- Yearly need: 200, two per instrument. One moves the chip stage, the other the scanner.
- Job: passes the thrust of a lead-screw nut to the plate that it drives, without play.
- Datum, in mm: the screw axis.
- Plate: top face 14 below the axis, 6 thick. M4 screws come up through it, 12 either side of the axis.
- Nut: body 10.2 across, reaching 10 behind its flange. The flange is 22 across and 3.5 thick, with two 3.5 holes 16 apart, and can be turned to any angle.
- Room: 24 to one side of the axis.
- Thrust along the axis, both ways: 20 N in work, 300 N if the drive jams.

Thrust acts 14 mm above the plate, so the block must not tip. I make it 12 mm thick along the screw. In a jam each foot screw then takes 300 × 14 / 6 / 2 = 350 N, which is light for M4.

It is milled from aluminium 6061-T6 and anodised, 34 mm wide and 26 mm high. It rises 12 mm above the axis, so the flange, 11 mm in radius, is backed all round.

The nut's body enters a 10.5 mm bore. The 0.15 mm of play all round lets the nut settle on the screw before its flange is tightened.

The flange screws stand one above the other, in M3 threads. Side by side they would come within 1.5 mm of the foot holes, which are drilled 12.1 mm up from below for 10 mm of M4 thread. Upright, 8.5 mm of metal lies between them.

The part in build123d (millimetres):

```python
"""Nut block. The origin is on the screw axis; z runs along the screw, and y points up from the plate."""

from build123d import *

PLATE = 6
GUIDE_H = 13
AXIS_H = 33
BLOCK_T = 12
BLOCK_FEET = (-12, 12)
NUT_HOLES = (-8, 8)
G18, RMS, C_MOUNT = 9.73, 20.32, 25.4  # major diameters of G1/8, the RMS objective thread and the C-mount
PITCH = {3: 0.5, 4: 0.7, 5: 0.8, 6: 1, 8: 1.25, G18: 0.907, RMS: 0.706, C_MOUNT: 0.794}
UP = (0, 0, 1)
RIGHT = (1, 0, 0)
FRONT = (0, -1, 0)
BELOW = (Align.CENTER, Align.CENTER, Align.MAX)
CUT = Mode.SUBTRACT


def seats(way, level, points=((0, 0),)):
    """Places on a face that looks along way at that level; points give the other two coordinates."""
    k = [abs(v) for v in way].index(1)
    across = RIGHT if k == 2 else Vector(UP).cross(Vector(way))
    return [Plane((*p[:k], level, *p[k:]), across, way).location for p in points]


def row(values, v=0):
    return [(u, v) for u in values]


def holes(places, d, depth):
    with Locations(*places):
        Cylinder(d / 2, depth, align=BELOW, mode=CUT)


def tapped(places, d, depth):
    """Blind threads, drilled three pitches deeper."""
    holes(places, d, depth)
    holes(places, round(d - PITCH[d], 1), depth + 3 * PITCH[d])


def patch(u, v, r=0, mode=Mode.ADD):
    with Locations((sum(u) / 2, sum(v) / 2)):
        size = abs(u[1] - u[0]), abs(v[1] - v[0])
        RectangleRounded(*size, r, mode=mode) if r else Rectangle(*size, mode=mode)


def upright(width, below, above, thickness):
    with BuildPart() as piece:
        with BuildSketch() as face:
            patch((-width / 2, width / 2), (-below, above))
            fillet(face.vertices().group_by(Axis.Y)[-1], 4)
        extrude(amount=thickness)
        tapped(seats(FRONT, -below, row(BLOCK_FEET, thickness / 2)), 4, 10)
    return piece.part


with BuildPart() as nut_block:
    add(upright(34, AXIS_H - GUIDE_H - PLATE, 12, BLOCK_T))
    holes(seats(UP, BLOCK_T), 10.5, BLOCK_T)
    holes(seats(UP, BLOCK_T, [(0, y) for y in NUT_HOLES]), 3, BLOCK_T)

result = nut_block.part
```
